I need the bed of a hand-driven slide that carries a wafer platen across a bench instrument. Datum: the middle of its underside, x along the travel toward the operator's knob.

The base below reaches only to x = ±95. It has two 4 mm dowels at x = ±60, 5 mm proud, and M5 threads at x = ±85, y = ±12.5. On top stand two end blocks, 17 mm long and 70 mm wide. Between them a carriage 50 mm long moves 123 mm each way, 1.5 mm above the bed. Each block has two M5 screws, which reach 7 mm below it, at y = ±14, and two M4 set screws, worked from below, at y = ±23.5; all are 8.5 mm from its inner face. The carriage has a vernier, 9 mm long, at the middle of its lower left edge, seen from the knob, to be read against millimetres.

The moving load is 2.5 kg, plus 30 N pressed on the platen's rim, up to x = 226. Clean room. 200 a year.

Travel fixes the length: 2 x 123 + 50 mm for the carriage and 2 x 17 mm for the blocks make 330 mm. The bed is 70 mm wide like the blocks, and stands out 70 mm beyond the base at either end.

About the mounting screws the overhanging load gives 30 N x 141 mm + 25 N x 38 mm = 5.2 N m. If the bed took all of it, with 50 mm of width left beside the screw seats, 10 mm of thickness would keep the stress near 6 MPa. It also gives the blocks' screws their 7 mm of thread.

It is milled from aluminium 6061-T6 and anodised. The mounting heads are 5 mm high and the carriage passes at 1.5 mm, so their seats are sunk 5.5 mm. Two reamed holes take the dowels and set the slide's direction. Four 4.5 mm holes let a key reach the set screws from below.

A 260 mm scale is engraved along the upper left edge, from x = -130 to 130. At the ends of the travel the vernier reaches x = ±127.5; a 250 mm scale would end 2.5 mm short of that. Four more screw seats lie at x = ±141.

The model, in FreeCAD:

```python
"""Stage bed."""

import FreeCAD as App
import Part
from FreeCAD import Vector


class BED_PIN:  # two dowels in the base set the slide's direction
    d = 4
    proud = 5
    at = 60


class STAGE:
    length = 330
    width = 70
    bed = 10
    block_l = 17
    rod_y = 23.5
    block_y = 14
    block_m = 5
    mount = (85, 12.5)
    mount_m = 5
    rod_screw = (4, 6)  # thread and length of the end blocks' set screws, worked from below


LEAD_IN = 0.3
SPARE_MOUNT_X, MOUNT_SINK = 141, (5.5, 10)
SCALE_L, TICK_W, TICK_DEPTH = 260, 0.3, 0.15
TICK_L = (4.5, 2, 2, 2, 2, 3, 2, 2, 2, 2)  # one centimetre of a scale
CLEAR = {2: 2.4, 2.5: 2.9, 3: 3.4, 4: 4.5, 5: 5.5, 8: 9}
REAM_STOCK = 0.2
REAM_RUN_OUT = 0.6
PIN_SLIP, PIN_ROOM = 0.02, 1  # play round a dowel's free end, and room over it
UP = Vector(0, 0, 1)
DOWN = Vector(0, 0, -1)
BOTH = (-1, 1)


def four(x, y, z=0):
    return [Vector(i * x, j * y, z) for i in BOTH for j in BOTH]


def drill(shape, places, out, d, depth):
    return shape.cut([Part.makeCylinder(d / 2, depth, p, out * -1) for p in places])


def lead_in(shape, places, out, d):
    return shape.cut([Part.makeCone(d / 2 + LEAD_IN, d / 2 - LEAD_IN, 2 * LEAD_IN, p, out * -1) for p in places])


def seat(shape, places, out, d, depth):
    """H7 holes with a lead-in."""
    shape = drill(shape, places, out, d, depth)
    return lead_in(shape, places, out, d)


def ream(shape, places, out, d, depth):
    """Blind seats; the pilot goes a little deeper."""
    shape = seat(shape, places, out, d, depth)
    return drill(shape, places, out, d - REAM_STOCK, depth + REAM_RUN_OUT)


def counterbore(shape, places, out, m, depth, sink, d):
    shape = drill(shape, places, out, CLEAR[m], depth)
    return drill(shape, places, out, d, sink)


def engrave(shape, start, lengths, count, pitch=1):
    """A row of ticks along x, down from an edge of the front face; their lengths repeat."""
    ticks = []
    for k in range(count):
        length = lengths[k % len(lengths)]
        corner = start + Vector(k * pitch - TICK_W / 2, -TICK_DEPTH, -length)
        ticks.append(Part.makeBox(TICK_W, 2 * TICK_DEPTH, length, corner))
    return shape.cut(ticks)


def room(s):
    """From the middle to an end block."""
    return s.length / 2 - s.block_l


block_x = room(STAGE) + STAGE.block_l / 2

bed = Part.makeBox(STAGE.length, STAGE.width, STAGE.bed, Vector(-STAGE.length / 2, -STAGE.width / 2, 0))
bed = drill(bed, four(block_x, STAGE.block_y), DOWN, STAGE.block_m, STAGE.bed)
mounts = four(*STAGE.mount, STAGE.bed) + four(SPARE_MOUNT_X, STAGE.mount[1], STAGE.bed)
bed = counterbore(bed, mounts, UP, STAGE.mount_m, STAGE.bed, *MOUNT_SINK)
bed = ream(bed, [Vector(i * BED_PIN.at, 0, 0) for i in BOTH], DOWN, BED_PIN.d + PIN_SLIP, BED_PIN.proud + PIN_ROOM)
bed = drill(bed, four(block_x, STAGE.rod_y), DOWN, CLEAR[STAGE.rod_screw[0]], STAGE.bed)  # the end blocks' set screws and their key pass here
bed = engrave(bed, Vector(-SCALE_L / 2, -STAGE.width / 2, STAGE.bed), TICK_L, SCALE_L + 1)

result = bed
Part.show(result)
```
